- Purpose: lead paper as thin as 0.1 mm from a smooth floor onto the ramp of a sweeping robot, without a step that stops it.
- Datum: the rotor's axis, 32 mm above the floor.
- Ramp: inside radius 32.5 mm about that axis. It begins 25° behind straight down, where its inner surface is 2.5 mm above the floor, and continues to 55°.
- Wiper on the rotor: 90 mm wide, reaching 32.5 mm, moving rearward over the floor and up the ramp at 320 rpm. It must be able to sweep this part's front edge.
- The rotor's end discs have inner faces 104 mm apart.
- The part slides forward over the floor all the time and must follow small unevenness.
- 300 a year.

To stay on an uneven floor the part must be a spring, and to let 0.1 mm paper climb it must be thin. It is a strip of 0.1 mm PET film, laser-cut, with the front 0.5 mm sanded to a feather.

The strip is flat when free. In place it bends to a 16 mm radius, a surface strain of 0.1 / (2 x 16) = 0.3 %, so it stays elastic and presses its edge down.

The wiper touches the floor up to √(32.5² - 32²) = 5.7 mm behind the axis. The edge lies 2.4 mm behind it, inside that stroke. From there the film rises at 10° for 7.4 mm, curves up to the ramp and lies on its inner face over 15°, or 8.5 mm, for glue. Its rear edge is a step down for scraps moving rearward.

At 96 mm it is 3 mm wider than the wiper at each end and clears the discs by 4 mm.

The model, in build123d:

```python
"""Lip. Flat when free; drawn as the ramp and the floor bend it, but turned so that its front flat lies level along y.
The origin is the middle of its front edge, 2.4 mm behind the rotor's axis and 32 mm below it; in place y rises rearward at 10 degrees."""

import math
from build123d import *

ROTOR_Y, ROTOR_Z = 10, 32
PAD_PRESS = 0.5
PAD_REACH = ROTOR_Z + PAD_PRESS
SCOOP_R = PAD_REACH
SCOOP_FROM = 25
LIP_W, LIP_T, LIP_FEATHER, LIP_SLOPE, LIP_R, LIP_LAP = 96, 0.1, 0.5, 10, 16, 15  # slope and lap in degrees
MOUTH_ANGLE, LIP_ANGLE = math.radians(SCOOP_FROM), math.radians(LIP_SLOPE)
LIP_FLAT = (ROTOR_Z - (SCOOP_R - LIP_R) * math.cos(MOUTH_ANGLE) - LIP_R * math.cos(LIP_ANGLE)) / math.sin(LIP_ANGLE)
LIP_Y = ROTOR_Y + (SCOOP_R - LIP_R) * math.sin(MOUTH_ANGLE) + LIP_R * math.sin(LIP_ANGLE) - LIP_FLAT * math.cos(LIP_ANGLE)

with BuildPart() as lip:
    with BuildSketch(Plane.YZ):
        Polygon((0, 0), (LIP_FLAT, 0), (LIP_FLAT, LIP_T), (LIP_FEATHER, LIP_T), align=None)
    extrude(amount=LIP_W / 2, both=True)
    revolve(lip.faces().sort_by(Axis.Y)[-1], Axis((0, LIP_FLAT, LIP_R), (1, 0, 0)), SCOOP_FROM - LIP_SLOPE)
    rotor = Vector(0, ROTOR_Y - LIP_Y, ROTOR_Z).rotate(Axis.X, -LIP_SLOPE)
    revolve(lip.faces().filter_by(GeomType.PLANE).sort_by(Axis.Y)[-1], Axis(rotor, (1, 0, 0)), LIP_LAP)

result = lip.part
```
